An M12 inductive sensor, 50 mm long with a 4 mm range, has to look sideways at the edge of a robot track's moving deck. Design what holds it. Datum is the deck's edge, measured outward, and the top of the fixed plate below, measured up. The middle of the deck's edge, where the deck is thinnest, passes at 120.5 mm height. The fixed plate has two M5 threads, at 61 and 77 mm outward, in line with the sensor. A cover closes the space at 100 mm outward and 180 mm up, and is off while the sensor is fitted, with all screws driven from above. The sensor weighs 40 g and is held by two thin nuts, 18 mm across flats. We build 120 a year.

The load is next to nothing, so a plain L of 3 mm S235 is enough: laser-cut with its holes, bent once, tumbled and powder coated.

The upright arm stands 28 mm from the deck's edge, about the middle of the sensor when its face is 3 mm from the edge, inside the 4 mm range. The sensor's own thread and nuts set that gap, so the bracket needs no slots. Its hole is 12.5 mm, 120.5 mm up, in an arm 135 mm high. At 30 mm wide, the arm backs the whole nut.

The foot points outward and ends 86 mm from the deck, inside the cover. Its two 5.5 mm holes lie 33 and 49 mm from the arm. The sensor's body ends 25 mm behind the arm, so with the lead held aside a key comes straight down past it to both screws.

CAD program (build123d, mm):

```python
"""Sensor bracket. X points outward from the middle of the arm, 28 mm from the deck's edge; z = 0 is the top of the fixed plate."""

from build123d import *

BED_Z = 35  # underside of the track's bed, above the ground
FLOOR_Z = 230
FLOOR_T = 10  # thickness of the bed's floor plate
SIDE_H = FLOOR_Z - FLOOR_T - BED_Z
THIN_T = 3
TIE_Z = BED_Z + SIDE_H
RAIL_Z = 263
BLOCK_H = 70
DECK_T = 20
BLOCK_SINK = 5
DECK_UNDER = RAIL_Z + BLOCK_H - BLOCK_SINK
DECK_Z = DECK_UNDER + DECK_T
DECK_EDGE_Z = DECK_Z - (DECK_T - BLOCK_SINK) / 2  # the middle of the deck's edge, where the deck is thinnest
HOME_ARM_W = 30
HOME_ARM_H = 135
HOME_FOOT = 58
HOME_SCREW_XS = (33, 49)
CLEARANCE = {4: 4.5, 5: 5.5, 6: 6.6, 8: 9, 10: 11, 12: 13.5, 16: 17.5}
NX = (-1, 0, 0)
HOME_LINE = [(0, HOME_ARM_H), (0, THIN_T / 2), (HOME_FOOT, THIN_T / 2)]
HOME_FOOT_HOLES = [(x, 0, THIN_T) for x in HOME_SCREW_XS]
HOME_SENSOR_HOLE, HOME_SENSOR_HOLE_D = [(-THIN_T / 2, 0, DECK_EDGE_Z - TIE_Z)], 12.5


def bend_radius(thickness):
    return thickness if thickness < 6 else 1.5 * thickness


def bent_section(line, thickness):
    """The section of a bent strip in the XZ plane, from its middle line."""
    with BuildSketch(Plane.XZ) as section:
        with BuildLine():
            FilletPolyline(*line, radius=bend_radius(thickness) + thickness / 2)
        trace(line_width=thickness)
    return section.sketch


def facing(points, way):
    """A place at each point, its z along way."""
    return [Location(Plane(point, z_dir=way)) for point in points]


with BuildPart() as bracket:
    extrude(bent_section(HOME_LINE, THIN_T), amount=HOME_ARM_W / 2, both=True)
    with Locations(*HOME_FOOT_HOLES):
        Hole(CLEARANCE[5] / 2, THIN_T)
    with Locations(*facing(HOME_SENSOR_HOLE, NX)):
        Hole(HOME_SENSOR_HOLE_D / 2, THIN_T)

result = bracket.part
```
